Two swing arms carry the drive wheels of a delivery robot. Design the piece that joins them, so that they rise and fall as one.

The arms' inner faces are 302 mm apart. Take the middle between them as datum, at the height of the arms' pivot. Each arm is 30 mm thick and sends two M6 x 45 screws inward, 12 mm ahead of and behind the datum, at height 0. A shoulder screw with an M8 thread, 13 mm long below its shoulder, comes down from above at the datum and limits the droop. It pulls up with about 300 N when the robot is lifted.

On a sill each tyre tries to twist its arm with 51 N m, which this piece must take as bending. The chassis plate is 25 mm above the datum and comes 8 mm closer at full travel; the floor is 38 mm below. Yearly need: 2,000.

The piece is a beam with a constant bending moment, so I use plain flat bar: 6061-T6, 40 mm wide and 20 mm high, sawn to 302 mm, tapped in a jig and anodised.

At 20 mm high it reaches 10 mm above the datum, inside the 17 mm that full travel leaves. The weakest section is at the M8 hole, where 32 mm of width remain: 32 × 20² / 6 = 2,133 mm³. There 51 N m gives 24 MPa, and the droop screw's 300 N adds about 11 MPa.

Each end has two M6 threads, 18 mm deep. The screws reach 45 − 30 = 15 mm into them, two and a half diameters, which suits aluminium. The full end face bears on the arm and keeps the joint square. The M8 hole runs right through, so it is tapped without a blind bottom.

The model, in build123d:

```python
"""Cross member. Tapped at both ends for the arms, and in the middle for the droop screw."""

from build123d import *

SIDES = (1, -1)  # left, right
SWING_Y = 166
SWING_W = 30
CROSS_W = 40
CROSS_H = 20
CROSS_SCREW = 12

half = SWING_Y - SWING_W / 2
with BuildPart() as bar:
    with BuildSketch(Plane.XZ):
        RectangleRounded(CROSS_W, CROSS_H, 1)
    extrude(amount=half, both=True)
    with Locations(*[Plane((a * CROSS_SCREW, s * half, 0), z_dir=(0, s, 0)) for a in SIDES for s in SIDES]):
        Hole(3, 18)
        Hole(2.5, 22)
    Hole(4)

result = bar.part
```
